- The turning hub of a vacuum lifter: a loaded frame rotates under it.
- Datum: spindle axis; z = 0 is the top of an index ring on the frame, with an 82 mm bore radius. A plate lies at z −8 inside the ring.
- Holds two taper bearing cups, 80 mm outside, at z 8.75 to 24.75 and 27.25 to 43.25, and an 80 mm shaft seal at z −5.5 to 2.5. The spindle ends at z 58.5.
- Side plates stand 106 mm apart, with M8 screws at x ±30, z 12 and 44, and 8 mm dowels at x ±30, z 28.
- A 16 mm index bolt works at x −100. Its guide seats at z 14 on three M5 screws, 20 mm from the bolt at 60, 180 and 300°.
- A cap closes the top with M5 screws at x ±39.8, y ±23.
- Load: 4.5 kN, axial, or sideways at z −64. Indexing: 200 N m.
- 300 a year.

Cups and seal share one outside diameter, so a single 79.97 mm bore runs right through and is finished in one pass. That keeps the cups in line. A circlip groove between them replaces a shoulder, which would need boring from both ends.

The body is 104 × 106 mm and 66 mm high, with 12 mm corners. Its corners reach 69 mm from the axis, so it can dip inside the ring's 82 mm bore and cover the seal. The side screws sit at x ±30, where there is 26 mm of steel to the bore against 13 mm at the middle, enough for 13 mm of thread.

A tail 12 mm thick and 56 mm wide carries the index bolt, 2 mm above the ring. It bends under 2 kN × 48 mm = 96 N m, or 15 MPa.

At this volume it is milled from an S355 block. A casting would need a pattern and almost the same machining.

CAD program (build123d, mm):

```python
"""Head. Its z = 0 lies 16 mm above the index ring's top.

CENTRE_Z, CONE_Z, CLIP_Z, HEAD_Z, SIDE_SCREW_Z and SIDE_DOWEL_Z count from a level 64 mm below the ring's top.
"""

import math
from build123d import *

TAPPED = {3: 0.5, 4: 0.7, 5: 0.8, 6: 1, 8: 1.25, 10: 1.5, 12: 1.75, 16: 2}  # metric coarse pitches
LEAD = 0.5  # lead-in chamfer
CENTRE_Z, CENTRE_T = 46, 10
CENTRE_TOP = CENTRE_Z + CENTRE_T
BEARING_OD = 80
BEARING_T = 19.75
CONE_Z = 69  # the lower cone's back
CLIP_Z = CONE_Z + BEARING_T
CLIP_GROOVE = 83.5
CLIP_GROOVE_W = 2.65
INDEX_R = 100
INDEX_T = 8
DOWEL_D = 8
HEAD_Z = 80  # its origin, on the spindle's axis
HEAD_L, HEAD_W, HEAD_R, HEAD_LOW, HEAD_TOP = 104, 106, 12, -22, 44
TAIL_W, TAIL_T, TAIL_FILLET = 56, 12, 11
LATCH_GAP = 2
TAIL_LOW = CENTRE_TOP + INDEX_T + LATCH_GAP - HEAD_Z
HEAD_BORE, BORE_LEAD = BEARING_OD - 0.03, 1  # N7
CAP_SCREW_R = 46
CAP_SCREW_ANGLE = 30
SIDE_FIX_X, SIDE_SCREW_Z, SIDE_DOWEL_Z, SIDE_DOWEL_DEEP = 30, (76, 108), 92, 9
BOLT_D = 16
GUIDE_SCREW_R = 20
GUIDE_SCREWS = (60, 180, 300)
LOW = (Align.CENTER, Align.CENTER, Align.MIN)


def polar(r, angle):
    return r * math.cos(math.radians(angle)), r * math.sin(math.radians(angle))


def corners(x, y):
    return [(x, y), (-x, y), (-x, -y), (x, -y)]


def hole(at, into, d, depth, sink=0):
    """Cuts a hole from the point, with a 90 degree countersink of that diameter."""
    with Locations(Plane(at, z_dir=into)):
        Cylinder(d / 2, depth, align=LOW, mode=Mode.SUBTRACT)
        if sink:
            Cone(sink / 2, d / 2, (sink - d) / 2, align=LOW, mode=Mode.SUBTRACT)


def drill_depth(d, thread):
    return thread + 2 * TAPPED[d]


def tapped(at, into, d, thread):
    """Cuts a blind tapped hole, with the core hole under it."""
    hole(at, into, d, thread)
    hole(at, into, round(d - TAPPED[d], 1), drill_depth(d, thread))


def head_outline(tail):
    with BuildSketch() as outline:
        RectangleRounded(HEAD_L, HEAD_W, HEAD_R)
        if tail:
            SlotCenterPoint((-INDEX_R / 2, 0), (0, 0), TAIL_W)
            fillet([v for v in outline.vertices() if abs(v.X + HEAD_L / 2) < 0.01 and abs(abs(v.Y) - TAIL_W / 2) < 0.01], TAIL_FILLET)
    return outline.sketch


TAIL_SCREWS = [(x - INDEX_R, y) for x, y in (polar(GUIDE_SCREW_R, a) for a in GUIDE_SCREWS)]
CAP_SCREWS = corners(*polar(CAP_SCREW_R, CAP_SCREW_ANGLE))
SIDE_SCREWS = [(side * SIDE_FIX_X, z) for side in (1, -1) for z in SIDE_SCREW_Z]
SIDE_DOWELS = [(side * SIDE_FIX_X, SIDE_DOWEL_Z) for side in (1, -1)]
CAP_THREAD, SIDE_THREAD = 12, 13

with BuildPart() as head:
    extrude(Pos(0, 0, HEAD_LOW) * head_outline(False), HEAD_TOP - HEAD_LOW, dir=(0, 0, 1))
    extrude(Pos(0, 0, TAIL_LOW) * head_outline(True), TAIL_T, dir=(0, 0, 1))
    for z, way in ((HEAD_TOP, -1), (HEAD_LOW, 1)):  # one bore for both cups and the seal
        hole((0, 0, z), (0, 0, way), HEAD_BORE, HEAD_TOP, HEAD_BORE + 2 * BORE_LEAD)
    hole((0, 0, CLIP_Z - HEAD_Z), (0, 0, 1), CLIP_GROOVE, CLIP_GROOVE_W)
    for side in (1, -1):
        for x, z in SIDE_SCREWS:
            tapped((x, side * HEAD_W / 2, z - HEAD_Z), (0, -side, 0), 8, SIDE_THREAD)
        for x, z in SIDE_DOWELS:
            hole((x, side * HEAD_W / 2, z - HEAD_Z), (0, -side, 0), DOWEL_D, SIDE_DOWEL_DEEP)
    for at in CAP_SCREWS:
        tapped((*at, HEAD_TOP), (0, 0, -1), 5, CAP_THREAD)
    hole((-INDEX_R, 0, TAIL_LOW + TAIL_T), (0, 0, -1), BOLT_D, TAIL_T, BOLT_D + 2 * LEAD)
    for at in TAIL_SCREWS:
        hole((*at, TAIL_LOW), (0, 0, 1), 5, TAIL_T)

result = head.part
```
